A robot charges outdoors through two flat copper contacts on a plastic block. A stud behind each contact leads the current through the block into the dry hull.

Depths are from the contact's outer face:

- the contact is 4 mm thick with an 8 mm hole, and its face must stay flat for the dock;
- the block's bore is 12.5 mm, from 4 to 18, with a 2 mm long lead-in that opens to 13.6;
- behind the block, a crimped M6 ring terminal, 1 mm thick and 12 mm across, has to be fitted and removed with a spanner.

The current is up to 30 A at 48 V. Rain must not pass along the bore. The plastic creeps, so it may not lie in the clamped electrical joint. Two go in each robot, so 60 a year.

Current, sealing and clamping all lie on one axis, which makes this a small turned part. C360 brass cuts cleanly, conducts well and takes silver solder; nickel plating keeps the terminal's seat bright.

A 7.9 mm spigot, 4 mm long, fills the contact's hole and is soldered there flush, so nothing stands in the dock's way. The 12.4 mm body follows the bore. Its groove is 10.1 mm in diameter and 2 mm wide, for a 10 x 1.5 O-ring. The gap left is 1.2 mm, so the ring is squeezed by a fifth.

The body ends at 19 mm, 1 mm proud of the block. The terminal is therefore clamped against brass, and creep in the plastic cannot loosen it. The M6 end is 10 mm long, enough for terminal, disc spring and nut. Its undercut, 4.6 mm across, is the smallest section: even if all 30 A crossed its 16.6 mm², that would be 1.8 A/mm².

CAD program (build123d, mm):

```python
"""Contact stud. Silver-soldered into the contact and sealed by an O-ring. The lead's lug is clamped on its shoulder, so no plastic lies in the joint"""

from build123d import *

RECESS = (276, 56, 14)
BLOCK_SIZE = (310, 84, 28)
CONTACT_T, STUD_HOLE, STUD_SPIGOT, O_RING, O_RING_Z = 4, 12.5, 8, (10, 1.5), -10


def half(*points):
    """The half section of a round piece through points (r, z); a third number chamfers that corner."""
    corners = []
    for k, (r, z, *chamfer_by) in enumerate(points):
        here = Vector(r, 0, z)
        ends = (points[k - 1], points[(k + 1) % len(points)]) if chamfer_by else ()
        corners += [here + (Vector(p[0], 0, p[1]) - here).normalized() * chamfer_by[0] for p in ends] or [here]
    return Face(Wire.make_polygon(corners))


def turned(*points):
    revolve(half(*points), Axis.Z)


STUD_SHOULDER = RECESS[2] - CONTACT_T - BLOCK_SIZE[2] - 1  # it stands 1 proud of the block's back

spigot, body, groove = STUD_SPIGOT / 2 - 0.05, STUD_HOLE / 2 - 0.05, O_RING[0] / 2 + 0.05
with BuildPart() as stud:
    turned((0, 0), (spigot, 0), (spigot, -CONTACT_T), (body, -CONTACT_T), (body, O_RING_Z + 1), (groove, O_RING_Z + 1), (groove, O_RING_Z - 1), (body, O_RING_Z - 1),
           (body, STUD_SHOULDER, 0.3), (2.3, STUD_SHOULDER), (2.3, STUD_SHOULDER - 1.5), (3, STUD_SHOULDER - 1.5), (3, STUD_SHOULDER - 10, 0.6), (0, STUD_SHOULDER - 10))

result = stud.part
```
